A servo motor has twelve equal coils, one on each stator tooth, four in series a phase.
- Each turn on a tooth gives the motor 3 mN m per ampere. It must reach 0.16 N m at no more than 1 A, with a phase below 6 ohm cold.
- Datum: motor axis, x along the tooth. The lined tooth is 2.85 mm wide; wire may lie from x = 9.9 to 15.07 mm.
- The straight sides are 25.4 mm long, centred on a 22 mm stack. The end saddles have 0.5 mm corner radii.
- The slot's middle plane lies at 15° to x; stay at least 0.2 mm from it.
- A circuit board lies 4 mm beyond the stack's end.
- Start and finish go to two 0.8 mm pins at x = 16.06, y = ±2.11 mm. The pins stand at the board's end, in a plastic block that rises 3.3 mm above the stack; the leads pass over it.
- Winding near 90 °C.
- 240,000 coils a year.

At 3 mN m/A a turn, 1 A needs at least 54 turns. I take 59, which brings rated current to 0.16 / 0.177 = 0.9 A.

The wire is copper, 0.25 mm bare and 0.29 mm over its enamel, wound by machine directly on the tooth. A mean turn is 62 mm, so a coil takes 3.66 m and has 1.28 ohm; four make 5.1 ohm.

The slot narrows toward the axis, so the five layers hold 15, 14, 11, 11 and 8 turns. A fourth layer as long as the second would come within 0.09 mm of the slot's middle plane; the shortened one keeps 0.33 mm, the fifth 0.27. The end turns rise 3.74 mm above the stack, under the board.

The layers run inward and outward in turn, and the wire steps across at one end of the tooth only, which keeps the slot sides straight. Start and finish each hook round a pin for soldering. Current density is 18 A/mm², so the winding's temperature must be tested.

CAD program (FreeCAD, mm):

```python
"""Stator coil."""

import FreeCAD as App
import Part
from FreeCAD import Vector
from math import cos, radians, sin, tan

SLOTS = 12
SHEET = 0.5
SHEETS = 44
STACK_L, SLOT_ANGLE = SHEET * SHEETS, 360 / SLOTS
TOOTH_W = 2.6
YOKE_AT = 15.2
LINER_T = 0.125
LINER_LAP = 1.7
SADDLE_W, SADDLE_R = TOOTH_W + 2 * LINER_T, 0.5  # over the liners
COIL_OUTER = YOKE_AT - LINER_T
CHEEK_H = 3.3
OVER_ENAMEL = 0.29
WIRE_PITCH = 0.31
LAYER_TURNS = (15, 14, 11, 11, 8)
LEAD_BEND, EASE_ANGLE = 0.5, 5
COIL_SIDE, COIL_END = STACK_L + 2 * LINER_LAP, SADDLE_W - 2 * SADDLE_R
PIN_D = 0.8
PIN_CIRCLE = 32.4


def polar(radius, angle):
    return radius * cos(radians(angle)), radius * sin(radians(angle))


def circle_of(diameter, count, first):
    return [polar(diameter / 2, first + k * 360 / count) for k in range(count)]


def lean(height, draft):
    return height * tan(radians(draft))


WINDING_PINS = circle_of(PIN_CIRCLE, 2 * SLOTS, -SLOT_ANGLE / 4)


def coil_turns():
    """Each turn's corner radius, its step along the tooth, and its climb to the next layer. Layers run inward and outward in turn."""
    return [(SADDLE_R + (layer + 0.5) * WIRE_PITCH, -WIRE_PITCH * (-1) ** layer, WIRE_PITCH * (turn == count - 1))
            for layer, count in enumerate(LAYER_TURNS) for turn in range(count)]


def coil_leads():
    """Corners of the start and the finish: along the slot, over the pin block, and hooked round a pin."""
    level, hook, first = STACK_L / 2 + CHEEK_H + WIRE_PITCH / 2, (PIN_D + WIRE_PITCH) / 2, COIL_OUTER - WIRE_PITCH / 2
    start = (first, (SADDLE_W + WIRE_PITCH) / 2)
    finish = (first + sum(step for _, step, _ in coil_turns()), -SADDLE_W / 2 - (len(LAYER_TURNS) - 0.5) * WIRE_PITCH)
    return [[Vector(*end, -COIL_SIDE / 2), Vector(*end, level), Vector(x + hook, y - hook, level),
             Vector(x + hook, y + hook, level), Vector(x - hook, y + hook, level)]
            for end, (x, y) in zip((start, finish), WINDING_PINS[1::-1])]


def line(a, b):
    return Part.LineSegment(a, b).toShape()


def tangent_arc(a, direction, b):
    """An arc from a to b that sets out along direction."""
    chord = b - a
    half = Vector(direction).normalize() + Vector(chord).normalize()
    middle = a + half * (chord.Length / half.Length ** 2)
    return Part.Arc(a, middle, b).toShape()


def fillet_polyline(points, radius):
    """Straight edges through the points, with rounded corners."""
    edges, here = [], points[0]
    for previous, corner, following in zip(points, points[1:], points[2:]):
        before, after = (corner - previous).normalize(), (following - corner).normalize()
        setback = radius * tan(before.getAngle(after) / 2)
        first, last = corner - before * setback, corner + after * setback
        edges += [line(here, first), tangent_arc(first, before, last)]
        here = last
    return edges + [line(here, points[-1])]


def coil_corner(here, before, after, bend, shift):
    """A quarter turn of the wire. One that steps along the tooth is slanted, and eased in and out by two short arcs."""
    past, ease = here + (before + after) * bend + Vector(shift, 0, 0), lean(bend, EASE_ANGLE / 2)
    if not shift:
        return [tangent_arc(here, before, past)]
    first, last = here + before * ease, past - after * ease
    apex = (first + last + (before - after) * lean(bend - ease, 45 - EASE_ANGLE)) * 0.5
    into, out = [end + (apex - end).normalize() * ease for end in (first, last)]
    return [tangent_arc(*arc) for arc in ((here, before, into), (into, apex - first, out), (out, last - apex, past))]


start, finish = coil_leads()
# the four corners of each turn, with the straight before each; the wire steps on over the two front corners
corners = [corner for radius, step, climb in coil_turns() for corner in (
    ((0, -1), COIL_SIDE, radius, step / 2), ((-1, 0), COIL_END, radius, step / 2),
    ((0, 1), COIL_SIDE + climb, radius, 0), ((1, 0), COIL_END, radius + climb, 0))]
here, way = start[0] + Vector(0, 0, COIL_SIDE), []
for (dy, dz), run, bend, shift in corners[:-2]:
    before, after = Vector(0, dy, dz), Vector(0, dz, -dy)
    way += [line(here, here + before * run), *coil_corner(here + before * run, before, after, bend, shift)]
    here = here + before * run + (before + after) * bend + Vector(shift, 0, 0)
path = Part.Wire(fillet_polyline(start[::-1], LEAD_BEND) + way[1:] + fillet_polyline(finish, LEAD_BEND))

profile = Part.Wire([Part.Circle(start[-1], start[-2] - start[-1], OVER_ENAMEL / 2).toShape()])
coil = path.makePipeShell([profile], True, False)

result = coil
Part.show(result)
```
